Pilots switch a small drone on and off with one button on its white back, and should find it at a glance. Below it is a tactile switch on a circuit board. Take the top of the switch's plunger, released, as the datum.

- The switch needs 1.6 N and moves 0.25 mm.
- The shell's opening is 15.8 x 3.8 mm with round ends, lengthwise, centred 1.1 mm ahead of the datum. Its collar ends 5.8 mm above the datum, and the outer skin is about 8 mm above it.
- The shell has a boss for one 1.7 mm screw, 18.4 mm behind the datum, with its face 2.2 mm above it, pointing down.
- The button must not fall out or rattle, and should add little to the switch's force.
- 100,000 are needed a year.

One ABS moulding serves as button, plunger and return spring, and ABS can be chrome plated, which makes it stand out on white. The visible top is 15.4 x 3.4 mm, 0.2 mm clear of the opening all round. A flange 1.2 mm beyond it on every side can't pass the collar.

From the flange a cranked leaf, 3 mm wide and 1 mm thick, runs back to an eye under the screw boss. Only about 7 mm of it bends, but the switch lies far in front of that length, so pressing 0.25 mm adds only about 0.1 N to the switch's 1.6 N. That holds for bare ABS only: 0.03 mm of copper and nickel under the chrome would make the leaf over ten times as stiff, and add more than 1 N. So everything behind the flange, crank, leaf and eye, is masked with stop-off lacquer before plating, and stays bare. A 2.2 mm peg reaches down to the plunger and rests on it, which stops rattle. Two slots from below core out the thick top, since chrome would show every hollow where it sinks. The front one is 7 mm long and the rear one 4.8 mm. If they stopped short of the peg, at 3.8 mm each, 5 mm of the top would stay solid between them, 3.4 mm wide beside walls of 1.2 mm, and would sink. As they reach in over the peg, they run on down its sides as grooves, so that the mould can still open. That leaves a web over the peg's middle, 0.8 mm thick at the top and 0.6 mm at the peg's tip.

The model, in CadQuery:

```python
"""Power button, placed as in the drone: y points to the tail, z up. The datum, the top of the released plunger, is at (0, 2.1, 33.6)."""

import math
import cadquery as cq

BOSS_DRAFT = 0.7
BUTTON_Y, BUTTON_L, BUTTON_W, BUTTON_TOP = 1, 15.4, 3.4, 42.2
BUTTON_FLANGE_Z = 38.9
SPRING_W, SPRING_T, SPRING_Y, SPRING_Z, EYE_Y, EYE_D = 3, 1, 10.2, 35.8, 20.5, 4.4  # the button's spring, whose eye is screwed under the upper shell
SCREW_D = 1.7
BOARD_T, BOARD_Z = 0.8, 29
SWITCH_Y = 2.1
SWITCH_H = 3.8


def peg(x, y, z0, z1, d, draft=BOSS_DRAFT):
    """A drafted pin, boss or hole that is d across at its tip, z1, and wider at its root, z0."""
    high, up = abs(z1 - z0), cq.Vector(0, 0, math.copysign(1, z1 - z0))
    if not draft:
        return cq.Solid.makeCylinder(d / 2, high, cq.Vector(x, y, z0), up)
    return cq.Solid.makeCone(d / 2 + high * math.tan(math.radians(draft)), d / 2, high, cq.Vector(x, y, z0), up)


flange, under, tip = BUTTON_FLANGE_Z, BUTTON_FLANGE_Z - 1.2, BOARD_Z + BOARD_T + SWITCH_H
button = (
    cq.Workplane("XY", origin=(0, BUTTON_Y, flange))
    .slot2D(BUTTON_L, BUTTON_W, 90)
    .extrude(BUTTON_TOP - flange, taper=1)
    .faces(">Z").edges().fillet(1.1)
)
button = button.union(
    cq.Workplane("XY", origin=(0, BUTTON_Y, under))
    .slot2D(BUTTON_L + 2.4, BUTTON_W + 2.4, 90)
    .extrude(flange - under)
)
button = button.union(cq.Workplane(obj=peg(0, SWITCH_Y, flange - 0.5, tip, 2.2)))

# the slots leave a web of 0.8 over the peg's middle, and run on down its sides so that the mould can open
high = BUTTON_TOP - 1.3 - (tip - 0.1)
more = high * math.tan(math.radians(BOSS_DRAFT))
for way, length in ((1, 4.8), (-1, 7)):
    button = button.cut(
        cq.Workplane("XY", origin=(0, SWITCH_Y + way * (0.4 + length / 2), tip - 0.1))
        .rect(1.05 + 2 * more, length + 2 * more)
        .extrude(high, taper=BOSS_DRAFT)
    )

# the cranked spring, which is masked from the plating, as is its eye
spring = (
    cq.Workplane("YZ")
    .polyline([
        (SPRING_Y - 2, flange), (SPRING_Y - 2, under), (SPRING_Y, under), (SPRING_Y + 0.1, SPRING_Z - SPRING_T), (EYE_Y, SPRING_Z - SPRING_T), (EYE_Y, SPRING_Z),
        (SPRING_Y + SPRING_T + 0.1, SPRING_Z), (SPRING_Y + SPRING_T, flange),
    ])
    .close()
    .extrude(SPRING_W / 2, both=True)
)
button = (
    button.union(spring)
    .union(cq.Workplane(obj=peg(0, EYE_Y, SPRING_Z, SPRING_Z - SPRING_T, EYE_D, 0)))
    .cut(cq.Workplane(obj=peg(0, EYE_Y, SPRING_Z + 1, SPRING_Z - 2, SCREW_D + 0.2, 0)))
)

result = button
```
